- Closes the right of a bench chiller and carries its electrical connections. Positions are (y, z) in mm from bench level at the front edge.
- The case behind it runs from z = 10 to 389 and y = 0 to 420. Its front is upright to z = 288, then rises rearward at 30° to the horizontal.
- Tapped M4 points in the case: (33, 19), (226, 19), (410, 19), (410, 270), (410, 330), (10, 32), (10, 243), (154, 359), (183, 352).
- Top cover laps outside, M4 screws at (226, 378), (410, 378).
- Cooler blows out 6.2 m³/min over 250 x 128 round (280, 114).
- A 120 fan, screws 105 apart, at (222, 277).
- C14 inlet, 27.5 x 20, screws 40 apart, at (114, 273); M4 earth stud at (81, 285).
- D-sub 9 sockets, screws 25 apart: (322, 303), (376, 303), (376, 270).
- Snap-in handle, 102 x 22, at (280, 352); lifts 103 N.
- No 12 mm finger may enter. 1,500 a year.

Every neighbour offers a face to screw to, so this can be a flat 1 mm sheet of DC01 with no bends: turret punched, then powder coated. Nine 4.5 holes spread the handle's 103 N over the case. The top cover's two screws need thread, which 1 mm cannot give, so those holes are 5.4 for clinch nuts.

The air outlets are rows of one slot, 6 x 26, so a single punch makes them all. Six millimetres stops the finger. Over the cooler, 31 x 4 slots open 19,300 mm², and 6.2 m³/min leaves at 5.3 m/s. The webs are 2 between slots and 3.5 between rows.

At the fan the pattern follows the round bore: eleven columns over four rows, widened to fifteen in the middle two. That leaves solid metal round the four screw holes. The top edge stops at z = 388, 1 mm below the cover.

The model, in build123d:

```python
"""Right side."""

import math
from build123d import *

WIDTH, DEPTH, BOTTOM, TOP = 210, 420, 10, 390
SHOULDER = 288
SLOPE = 30
T = 1.2
SKIN = 1
INNER = WIDTH / 2 - SKIN
SIN, COS, TAN = (f(math.radians(SLOPE)) for f in (math.sin, math.cos, math.tan))
M4, M4_CLEAR, M3_CLEAR, NUT_HOLE = 4, 4.5, 3.4, 5.4
BASE_SCREWS = [(33, 19), (226, 19), (410, 19)]  # y, z
REAR_SCREWS = [(410, 270), (410, 330)]
FRAME_SCREWS = [(10, 32), (10, 243), (154, 359), (183, 352)]
COVER_SCREWS = [(226, 378), (410, 378)]
TOE_SCREWS = [(-40, 10), (40, 10)]  # x, y
FEET = [(x, y) for x in (-78, 78) for y in (60, 375)]
SLOT_W, SLOT_L, SLOT_PITCH, ROW_PITCH, CORE_SLOTS = 6, 26, 8, 29.5, (31, 4)
SIDE_FAN, INLET, EARTH, HANDLE = (222, 277), (114, 273), (81, 285), (280, 352)
SOCKETS, SOCKET_SCREWS = [(322, 303), (376, 303), (376, 270)], 25  # D-sub 9, IEC 60807-3
INLET_CUT, INLET_SCREWS = (27.5, 20), 40  # IEC 60320 C14
HANDLE_CUT = (102, 22)
LCD_V = 148
TANK_Y = 56
TANK_D = 98
JACKET = 5
BRACKET_SCREWS = [(-52, 108), (52, 108)]
CORE_Y = 280
CORE_Z = 114
SINK_L = 250
CORE_FRONT, CORE_REAR = CORE_Y - SINK_L / 2, CORE_Y + SINK_L / 2
DUCT_TOP = 180
FAN_WALL = -62
DUCT_SCREWS, DUCT_PINS = ([(x, CORE_Y + y) for x in row for y in (-116, 116)] for row in ((-92, 92), (-50,)))
TAB_SCREWS, STAY = [(-52, 156), (93, 40)], (381, DUCT_TOP + 9)
FAN_PITCH = 105
FAN_YS = (219, 341)
GUARD_Y = TANK_Y + TANK_D / 2 + JACKET
GUARD_SCREWS = [(-76, 248), (76, 248)]
HANGING = (Align.CENTER, Align.CENTER, Align.MAX)
RIGHT, LEFT, FRONT, REAR, DOWN = (90, 90, 0), (90, -90, 0), (90, 0, 0), (-90, 0, 0), (0, 180, 0)
ON_SLOPE = Location((0, 0, SHOULDER), (SLOPE, 0, 0))


def both_sides(places, x):
    """Places on the right and left wall, z pointing outward."""
    return [Location((s * x, y, z), turn) for s, turn in ((1, RIGHT), (-1, LEFT)) for y, z in places]


def both_legs(places, out):
    """Places on the duct's front and rear leg, z pointing outward."""
    return [Location((x, y, z), turn) for y, turn in ((CORE_FRONT - out, FRONT), (CORE_REAR + out, REAR)) for x, z in places]


FANS = [Location((FAN_WALL, y, CORE_Z), LEFT) for y in FAN_YS] + [Location((INNER, *SIDE_FAN), LEFT)]
FAN_HOLES = list(GridLocations(FAN_PITCH, FAN_PITCH, 2, 2))
FAN_NUTS = [fan * at for fan in FANS[:2] for at in FAN_HOLES]
NUTS = [(sheet, at) for sheet, places in {
    "Chassis": both_sides(BASE_SCREWS + REAR_SCREWS, INNER) + [Location((*at, BOTTOM), DOWN) for at in FEET],
    "Front frame": both_sides(FRAME_SCREWS, INNER) + [Location((x, T, z), REAR) for x, z in GUARD_SCREWS + BRACKET_SCREWS]
    + [Location((*at, BOTTOM + T), DOWN) for at in TOE_SCREWS],
    "Right side": both_sides(COVER_SCREWS, WIDTH / 2)[:2],
    "Left side": both_sides(COVER_SCREWS, WIDTH / 2)[2:],
    "Duct": [Location((*at, BOTTOM + T), DOWN) for at in DUCT_SCREWS] + [Location((-INNER, *STAY), LEFT)],
    "Fan plate": both_legs(TAB_SCREWS, 0) + FAN_NUTS}.items() for at in places]
STUDS = [("Front frame", ON_SLOPE * Location((78, LCD_V, 0), DOWN), 1), ("Front frame", ON_SLOPE * Location((-78, LCD_V, 0), DOWN), 2),
         ("Front frame", Location((-62, 0, 68), REAR), 1), ("Top cover", Location((40, 215, TOP), DOWN), 1),
         ("Left side", Location((-WIDTH / 2, 135, 310), RIGHT), 1), ("Chassis", Location((-58, 52, BOTTOM)), 1),
         ("Splash guard", Location((20, GUARD_Y, 222), REAR), 1), ("Splash guard", Location((-15, GUARD_Y, 222), REAR), 2)]
RIGHT_SIDE = Location((INNER, 0, 0), RIGHT)


def thickness(sheet):
    return SKIN if sheet in ("Right side", "Left side", "Top cover") else T


def holes(places, d, depth):
    with Locations(*places):
        Cylinder(d / 2, depth, align=HANGING, mode=Mode.SUBTRACT)


def clinch_holes(sheet, stands=Location()):
    for d, places in ((NUT_HOLE, [at for host, at in NUTS if host == sheet]), (M4, [at * Rotation(*DOWN) for host, at, _ in STUDS if host == sheet])):
        if places:
            holes([stands.inverse() * at for at in places], d, thickness(sheet))


def slots(columns, rows):
    with GridLocations(SLOT_PITCH, ROW_PITCH, columns, rows):
        Rectangle(SLOT_W, SLOT_L)


def side_sheet():
    """What both sides share, lying flat with x toward the rear."""
    top = TOP - 2 * SKIN
    with BuildPart() as side:
        with BuildSketch():
            Polygon((0, BOTTOM), (DEPTH, BOTTOM), (DEPTH, top), ((top - SHOULDER) / TAN, top), (0, SHOULDER), align=None)
        extrude(amount=SKIN)
        with BuildSketch():
            with Locations(HANDLE):
                Rectangle(*HANDLE_CUT)
            with Locations(*BASE_SCREWS, *REAR_SCREWS, *FRAME_SCREWS):
                Circle(M4_CLEAR / 2)
        extrude(amount=SKIN, mode=Mode.SUBTRACT)
    return side.part


with BuildPart() as side:
    add(side_sheet())
    clinch_holes("Right side", RIGHT_SIDE)
    with BuildSketch():
        with Locations((CORE_Y, CORE_Z)):
            slots(*CORE_SLOTS)
        with Locations(SIDE_FAN):
            slots(11, 4)
            slots(15, 2)
            with GridLocations(FAN_PITCH, FAN_PITCH, 2, 2):
                Circle(2.75)
        with Locations(INLET):
            Rectangle(*INLET_CUT)
            with GridLocations(INLET_SCREWS, 0, 2, 1):
                Circle(M3_CLEAR / 2)
        with Locations(*SOCKETS):
            Rectangle(19, 11)
            with GridLocations(SOCKET_SCREWS, 0, 2, 1):
                Circle(1.5)
        with Locations(EARTH):
            Circle(M4_CLEAR / 2)
    extrude(amount=SKIN, mode=Mode.SUBTRACT)

result = side.part
```
